On a spraying drone's landing gear, each of four legs is tied to the middle by a strut, and this part makes the joint between them without a hole in the leg. The leg is a painted aluminium tube of 22 mm; the strut, a 12 mm tube, comes in square to it and ends 14.5 mm from the leg's axis. In a hard landing the leg tries to spread and pulls on the strut with about 260 N, the joint is wet and muddy, it must be set to its place along the leg at assembly, and 40,000 a year are called for.

Drilling the leg would weaken it where the strut bends it, so the joint grips it with a collar. A slit of 2 mm and one M4 bolt through two 4 mm ears let it slide to its place and then close. The collar is 26 mm long with a 3 mm wall.

A socket 17.5 mm across grows out of the collar for the strut. The tube goes 21.5 mm deep and is bonded. With 260 N on 12π x 21.5 = 810 mm² of adhesive, the shear is 0.3 MPa. Between the socket's floor and the leg there is 3.5 mm of plastic.

PA6-GF30 suits the small forces and doesn't corrode against aluminium. A mould with one slide forms both bores. The collar's bore opens slightly from its middle to both ends, and the socket's toward its mouth, for draft. The bolt hole is drilled through both ears afterwards.

The model, in CadQuery:

```python
"""Strut clamp."""

import cadquery as cq

CLEAR = {2: 2.4, 3: 3.4, 4: 4.5, 5: 5.5}  # clearance drills
LEG_D = 22
STRUT_D = 12
STRUT_SEAT = 14.5
CLAMP_WALL, CLAMP_SLIT, CLAMP_EAR, BRANCH_WALL = 3, 2, 4, 2.75


def clamp_screw_y(d):
    return d / 2 + CLAMP_WALL + 5


d = LEG_D
width = 26
branch_d = STRUT_D
seat = STRUT_SEAT
length = 36

ear = CLAMP_SLIT / 2 + CLAMP_EAR

collar = (
    cq.Workplane("YZ")
    .circle(d / 2 + CLAMP_WALL)
    .extrude(width / 2, taper=0.55)
    .mirror("YZ", union=True)
)
ears = (
    cq.Workplane("YZ")
    .center(clamp_screw_y(d) - 2, 0)
    .placeSketch(cq.Sketch().rect(16, 2 * ear).vertices().fillet(1.5))
    .extrude(width / 2, taper=0.55)
    .mirror("YZ", union=True)
)
branch = (
    cq.Workplane("YX", origin=(0, 0, -d / 4))
    .circle(branch_d / 2 + BRANCH_WALL)
    .extrude(length - d / 4)
)

opening = (
    cq.Workplane("YZ")
    .circle(d / 2)
    .extrude(width / 2 + 1, taper=-0.55)
    .mirror("YZ", union=True)
)
slit = (
    cq.Workplane("YZ")
    .center(d, 0)
    .rect(2 * d, CLAMP_SLIT)
    .extrude(width / 2 + 1, taper=-0.55)
    .mirror("YZ", union=True)
)
socket = (
    cq.Workplane("YX", origin=(0, 0, -seat))
    .circle((branch_d + 0.06) / 2)
    .extrude(length, taper=-0.5)
)
screw = (
    cq.Workplane("XY")
    .center(0, clamp_screw_y(d))
    .circle(CLEAR[4] / 2)
    .extrude(2 * ear, both=True)
)

result = (
    collar.union(ears)
    .union(branch)
    .cut(opening)
    .cut(slit)
    .cut(socket)
    .cut(screw)
)
```
